We need something to hold a small loudspeaker up against the inside of a robot's crown, squeezing a foam gasket so that drool coming through the grille stops there.

All sizes are from the speaker's axis. The speaker is 28 mm across. The back of its rim is flat between diameters of 23.4 and 28, and the basket fills everything inside that. The gasket is 1 mm thick and must end up at 0.7.

Two moulded bosses, 4.8 mm across, stand 19 mm either side of the axis and take 2.2 mm thread-forming screws. Their ends are level with the back of the rim once the foam is squeezed. The load is the foam's push plus knocks from a dog. 10,000 a year.

Because the bosses end level with the rim, a flat part does the whole job: tightened onto the bosses, it sets the gasket to 0.7 mm and can't crush it further. Flat and needed in thousands, it is pierced and blanked from 0.8 mm galvanised sheet, then tumbled to take off the burrs. The zinc is already on.

The bore is 24 mm, which clears the basket by 0.3 mm a side and still bears on 2 mm of the rim all round. The outside is 30 mm, 1 mm beyond the speaker.

Two ears reach out to the screws. Their edges run as straight tangents from the 30 mm circle to a 3.2 mm radius round each hole, so the ring has no narrow neck where it would bend. The 2.4 mm holes leave 2 mm of metal at the ears' ends.

CAD program (CadQuery, mm):

```python
"""Speaker ring."""

import math
import cadquery as cq

SMALL_CLEAR = 2.4
RING_T, RING_BORE, RING_D, RING_SCREW, RING_EAR = 0.8, 24, 30, 19, 3.2

RING_FLANK = math.acos((RING_D / 2 - RING_EAR) / RING_SCREW)
RING_X, RING_Y = RING_D / 2 / math.cos(RING_FLANK), RING_D / 2 / math.sin(RING_FLANK)  # the corners of its rhombus

ring = (
    cq.Workplane("XY")
    .polyline([(RING_X, 0), (0, RING_Y), (-RING_X, 0), (0, -RING_Y)])
    .close()
    .extrude(RING_T)
    .edges("|Z").edges(">Y or <Y").fillet(RING_D / 2)
    .edges("|Z").edges(">X or <X").fillet(RING_EAR)
    .faces(">Z").workplane(origin=(0, 0, 0))
    .hole(RING_BORE)
    .faces(">Z").workplane(origin=(0, 0, 0))
    .pushPoints([(-RING_SCREW, 0), (RING_SCREW, 0)])
    .hole(SMALL_CLEAR)
)

result = ring
```
